At each fingertip of a printed prosthetic hand, a loop of 2 mm cord comes out of a sleeve and needs an end stop that carries 25 N, shared by its two strands. Measure x from the sleeve's front face toward the tip, and z from the flat of the fingertip toward the nail. The sleeve is round, radius 5.2 mm about z = 1, and the strands leave it 3.4 mm apart at z = −1.4. The fingertip's bone roofs the space at z = 0.6 and ends at x = 7. A rubber pad with an inside radius of 5.2 mm laps 3.5 mm past the sleeve's face. The cord is threaded through before its ends are spliced, and 400 stops are needed a year.

The sleeve can take the whole pull on its face, so this is a button that bears there, and glue only has to keep it in place when the cord is slack. It is half a dome of radius 5 mm, 6.2 long, which fits within the pad's radius and ends short of the fingertip. Its flat top lies against the roof at z = 0.6.

Two 2.2 mm bores continue the sleeve's strands through a web 3 mm thick. In front of the web, a recess takes the cord's bight. The bight pulls on the 1.2 mm bridge between the bores: 25 / (2 × 1.2 × 3) = 3.5 MPa in shear. On the sleeve, about 24 mm² of contact gives 1 MPa.

I print it in PA12 powder, lying flat with the pull along the layers. The small bores and the dome then need no supports.

CAD program (CadQuery, mm):

```python
"""Tendon anchor. The tendon's far end: a button that bears on the sleeve, with two bores and a recess for the cord's bight."""

import cadquery as cq

PAD_AXIS = 1
CORD_BORE = 2.2
CORD_PITCH = 3.4
ANCHOR_L, ANCHOR_R, ANCHOR_WEB, ANCHOR_SINK, CORD_Z = 6.2, 5, 3, 0.6, -1.4  # the anchor is a button on a step before the sleeve. z: from the flat of the tip
SIDES = (1, -1)

anchor = (
    cq.Workplane("XY", origin=(0, 0, PAD_AXIS))
    .lineTo(ANCHOR_L, 0)
    .ellipseArc(ANCHOR_L, ANCHOR_R, 0, 90)
    .close()
    .revolve(360, (0, 0), (1, 0))
    .copyWorkplane(cq.Workplane("XY", origin=(0, 0, ANCHOR_SINK)))
    .split(keepBottom=True)
)

recess = (
    cq.Workplane("YZ", origin=(ANCHOR_WEB, 0, CORD_Z))
    .slot2D(CORD_PITCH + CORD_BORE, CORD_BORE)
    .extrude(ANCHOR_L)
)
bores = (
    cq.Workplane("ZY")
    .pushPoints([(CORD_Z, side * CORD_PITCH / 2) for side in SIDES])
    .circle(CORD_BORE / 2)
    .extrude(-ANCHOR_WEB)
)

result = anchor.cut(recess).cut(bores)
```
